Two drone batteries, each 196 mm wide, 100 mm long, 285 mm tall and 5.4 kg, stand one behind the other and are dropped in from above by hand. This part is one wall of their holder. Datum: midway between the packs, at their base. The packs' middles are at y = ±58. The wall hangs on a beam whose top is at z = 238 and whose inner face is at x = 130, by M4 bolts at x = 145, y = ±58. A floor tray takes M4 screws at y = ±80, z = -13, and a divider between the packs at y = 0, z = 38 and 198. A 25 mm strap over each pack is anchored between wall and beam. Landing at three times the weight puts 80 N on each hanging point. 300 a year, in spray.

One sheet can be wall, hangers and guides at once, so I laser cut 1.5 mm 5052-H32, which bends without cracking and resists the wet. The wall stands 0.5 mm clear of the packs.

Two tabs, 60 mm wide, fold outward over the beam. Each has a pair of 26 x 4 mm slots, and the strap loops round the bar between them. The outer slot is the weak line: 80 N x 23 mm over the 34 mm of sheet left there is about 140 MPa, under the alloy's yield of about 190 MPa.

The wall's ends turn in by 16 mm and hold the packs' outer corners. At their tops, small lips flare out at 30°, so a pack lowered slightly off line finds its way in. Four windows, 78 mm wide, take weight out where the sheet carries little. The screw holes are 4.5 mm.

The part in build123d (millimetres):

```python
"""Cage side. Heights count from the ground under the drone: the packs' base, z = 0 in the brief, lies at z = 362 here."""

import math
from build123d import *

CLEAR = {2.5: 2.9, 3: 3.4, 4: 4.5, 5: 5.5, 6: 6.6}
UP = (0, 0, 1)
ARM_Z = 575
ROOT = 50
ROOF_Z = ARM_Z + ROOT / 2
BEAM_X = 145
BEAM_W = 30
PACK, PACK_Z, PACK_Y = (196, 100, 285), 362, (-148, -32)
CAGE_T, CAGE_R, CAGE_PLAY, CAGE_SKIRT, CAGE_RETURN, CAGE_TAB = 1.5, 2, 0.5, 20, 16, 60
CAGE_X = PACK[0] / 2 + CAGE_PLAY
CAGE_Y = sum(PACK_Y) / 2
CAGE_L = PACK_Y[1] - PACK_Y[0] + PACK[1] + 2 * CAGE_PLAY
CAGE_WINDOWS, CAGE_WINDOW_W, CAGE_WALL_TOP = [(378, 462), (476, 570)], 78, 586
CAGE_SCREW_Y = 80
CAGE_SCREW_Z = 349
GUIDE_Z = (400, 560)
CAGE_LIP = 12
CAGE_LIP_W = 11
CAGE_FLARE = 30
STRAP_W = 25
STRAP_X = (110, 122)


def sin(a):
    return math.sin(math.radians(a))


def cos(a):
    return math.cos(math.radians(a))


CAGE_BOTTOM = PACK_Z - CAGE_SKIRT - CAGE_T
CAGE_TAB_END = BEAM_X + BEAM_W / 2
CAGE_TAB_Y = [y - CAGE_Y for y in PACK_Y]
CAGE_RETURN_Z = (PACK_Z + 4, CAGE_WALL_TOP - 6)
CAGE_HOLES = [(s * CAGE_SCREW_Y, CAGE_SCREW_Z) for s in (1, -1)] + [(0, z) for z in GUIDE_Z]
STRAP_SLOT = (STRAP_W + 1, 4)


def flange_section(leg, plane):
    """A bend and the leg beyond it: the sheet comes along +x with its inside on y = 0, and turns up."""
    with BuildSketch(plane) as sketch:
        with Locations((0, CAGE_R)):
            Circle(CAGE_R + CAGE_T)
            Circle(CAGE_R, mode=Mode.SUBTRACT)
            Rectangle(10, 10, align=(Align.MIN, Align.MAX), mode=Mode.INTERSECT)
        with Locations((CAGE_R, CAGE_R)):
            Rectangle(CAGE_T, leg - CAGE_R, align=(Align.MIN, Align.MIN))
    return sketch.sketch


def lip_section(plane):
    """The sheet comes along +x with its outside on y = 0, and flares towards +y."""
    bend = lambda r, a: (r * sin(a), CAGE_R - r * cos(a))
    with BuildSketch(plane) as sketch:
        with BuildLine():
            arcs = [ThreePointArc(*[bend(r, a) for a in (0, CAGE_FLARE / 2, CAGE_FLARE)]) for r in (CAGE_R, CAGE_R + CAGE_T)]
            Line(arcs[0] @ 0, arcs[1] @ 0)
            Polyline(arcs[0] @ 1, *[arc @ 1 + (arc % 1) * CAGE_LIP for arc in arcs], arcs[1] @ 1)
        make_face()
        Rectangle(CAGE_T, CAGE_T, align=(Align.MAX, Align.MAX))
    return sketch.sketch


flat = CAGE_L / 2 - CAGE_R
with BuildPart() as side:
    with BuildSketch(Plane.YZ.offset(CAGE_X)):
        with Locations((0, CAGE_BOTTOM)):
            Rectangle(2 * flat, CAGE_WALL_TOP - CAGE_BOTTOM, align=(Align.CENTER, Align.MIN))
        with Locations(*[(y, CAGE_WALL_TOP) for y in CAGE_TAB_Y]):
            Rectangle(CAGE_TAB, ROOF_Z - CAGE_R - CAGE_WALL_TOP, align=(Align.CENTER, Align.MIN))
        for z0, z1 in CAGE_WINDOWS:
            with Locations(*[(y, (z0 + z1) / 2) for y in CAGE_TAB_Y]):
                RectangleRounded(CAGE_WINDOW_W, z1 - z0, 5, mode=Mode.SUBTRACT)
        with Locations(*CAGE_HOLES):
            Circle(CLEAR[4] / 2, mode=Mode.SUBTRACT)
    extrude(amount=CAGE_T)
    for y in CAGE_TAB_Y:  # the tabs that hang on the beam
        extrude(flange_section(CAGE_TAB_END - CAGE_X - CAGE_T, Plane((CAGE_X + CAGE_T, y, ROOF_Z - CAGE_R), x_dir=UP, z_dir=(0, 1, 0))), CAGE_TAB / 2, both=True)
    for s in (1, -1):  # the returns that guide the packs' corners
        extrude(flange_section(CAGE_RETURN, Plane((CAGE_X, s * flat, sum(CAGE_RETURN_Z) / 2), x_dir=(0, s, 0), z_dir=(0, 0, s))), (CAGE_RETURN_Z[1] - CAGE_RETURN_Z[0]) / 2, both=True)
        lip = Plane((CAGE_X - CAGE_RETURN + CAGE_LIP_W / 2, s * (CAGE_L / 2 + CAGE_T), CAGE_RETURN_Z[1] + CAGE_T), x_dir=UP, z_dir=(-s, 0, 0))
        extrude(lip_section(lip), CAGE_LIP_W / 2, both=True)
    with BuildSketch(Plane.XY.offset(ROOF_Z)):
        with Locations(*[(BEAM_X, y) for y in CAGE_TAB_Y]):
            Circle(CLEAR[4] / 2)
        with Locations(*[(x, y) for x in STRAP_X for y in CAGE_TAB_Y]):
            SlotOverall(*STRAP_SLOT, 90)
    extrude(amount=CAGE_T, mode=Mode.SUBTRACT)

result = side.part
```
